The black polypropylene wheels of a garden grill need a pale accent on their outer faces, and this part provides it.

- It lies in a round recess, 117.8 mm across at its floor and 1.3 mm deep. The flat seat runs inwards to 86 mm diameter.
- The seat is a 2 mm wall with four 2.75 mm holes, evenly spaced on a 101.5 mm circle. The wheel is open behind them.
- It must not rattle, fall out or be easy to prise off. It is never removed.
- It carries no load beyond knocks from kerbs and stones.
- Sun, rain and mud.
- Two per grill, 100,000 a year, with no bought fasteners.

Glue holds poorly on polypropylene, and bought fasteners are ruled out, so the ring brings its own rivets. It is moulded in pale polypropylene with four pegs on its back. The grade must be UV-stabilised: plain pale polypropylene turns brittle in the sun, and a knock could then snap the pegs.

The pegs are 2.5 mm thick and pass through the 2.75 mm holes. Heat then forms their ends into heads 4.5 mm across and 1.2 mm thick behind the 2 mm wall. Such a head cannot be pulled back through the hole, and no snap hook is needed, so the mould opens straight.

The ring itself is 117 mm outside and 86 mm inside, so it covers the seat and leaves 0.4 mm round its edge for easy placing. At 1.6 mm thick it stands only 0.3 mm proud of the wheel's face, which gives a kerb little to catch on.

The model, in CadQuery:

```python
"""Trim ring."""

import math

import cadquery as cq

WHEEL_WALL = 2
RIBS = 8
RING_OUT, RING_IN, RING_T = 58.5, 43, 1.6
PEG_D = 2.5
PEG_TIP = 2.3
HEAD_D = 4.5
HEAD_H = 1.2
PEGS = cq.Workplane("XY").polarArray((RING_OUT + RING_IN) / 2, 180 / RIBS, 360, 4)
staked = True

draft = RING_T * math.tan(math.radians(5))
ring = (
    cq.Workplane("XZ")
    .polyline([
        (RING_IN, 0),
        (RING_OUT, 0),
        (RING_OUT - draft, RING_T),
        (RING_IN + draft, RING_T),
    ])
    .close()
    .revolve(360, (0, 0), (0, 1))
)

if staked:
    pegs = PEGS.circle(PEG_D / 2).extrude(-WHEEL_WALL)
    heads = PEGS.circle(HEAD_D / 2).extrude(-HEAD_H).translate((0, 0, -WHEEL_WALL))
    ring = ring.union(pegs).union(heads)
else:
    peg = cq.Solid.makeCone(
        PEG_D / 2,
        PEG_TIP / 2,
        WHEEL_WALL + HEAD_H * (2 * HEAD_D / (PEG_D + PEG_TIP)) ** 2,
        dir=cq.Vector(0, 0, -1),
    )
    ring = ring.union(PEGS.eachpoint(lambda loc: peg.moved(loc)))

result = ring
```
